On a survey drone, a carbon tube of 22 x 20 mm is bonded over a 19.9 mm aluminium spigot, and its end, weakened by notches 2 mm wide and 5 deep on two sides, has to be held shut on the spigot against a rotor's bending of about 9 N m. Measured from the tube's end, where the spigot's 25 mm shoulder begins, there is 6.3 mm of free length before a 25 mm fairing starts; the space on the outboard side is open, and a screwdriver or key comes from above. The joint works outdoors under vibration, and four of them in each aircraft make 800 a year.

What closes a notched tube is a ring that can be drawn tight. A flat ring with a slit does it in one piece, so I laser-cut it from 6 mm 6061-T6 plate, then drill, tap and anodise it.

Six millimetres fills the free length with 0.3 to spare and covers the whole 5 mm of the notches. The bore is the tube's 22 mm and the outside 26, so the ring stands only 0.5 mm proud of shoulder and fairing.

A single ear, 10 mm high, reaches outboard to 20 mm from the axis, with a 1.5 mm slit through its middle. One M3 screw from above crosses it at 16.5 mm, far enough out for its head to clear the ring. The upper half has a 3.4 mm clearance hole, the lower is tapped over 4.25 mm, so there is no loose nut.

CAD program (FreeCAD, mm):

```python
"""Boom clamp. Drawn flat: x outboard, y up."""

import FreeCAD as App
import Part
from FreeCAD import Vector

M3_CLEAR = 3.4
BOOM_D = 22
CLAMP_D, CLAMP_W, CLAMP_EAR, CLAMP_SLIT, CLAMP_SCREW = 26, 6, (20, 10), 1.5, 16.5  # a ring shuts the boom's notched end on the spigot; its ear: reach, height


def rod(a, b, d):
    a, b = Vector(*a), Vector(*b)
    return Part.makeCylinder(d / 2, (b - a).Length, a, b - a)


reach, high = CLAMP_EAR
clamp = Part.makeCylinder(CLAMP_D / 2, CLAMP_W)
clamp = clamp.fuse(Part.makeBox(reach, high, CLAMP_W, Vector(0, -high / 2, 0))).removeSplitter()
corners = [e for e in clamp.Edges if e.BoundBox.ZLength > CLAMP_W / 2 and abs(e.CenterOfMass.y) > 1]
clamp = clamp.makeFillet(1, corners)

clamp = clamp.cut(Part.makeCylinder(BOOM_D / 2, CLAMP_W))
clamp = clamp.cut(Part.makeBox(reach + 1, CLAMP_SLIT, CLAMP_W, Vector(0, -CLAMP_SLIT / 2, 0)))
for way, d in ((1, M3_CLEAR), (-1, 3)):
    clamp = clamp.cut(rod((CLAMP_SCREW, 0, CLAMP_W / 2), (CLAMP_SCREW, way * CLAMP_EAR[1], CLAMP_W / 2), d))

result = clamp
Part.show(result)
```
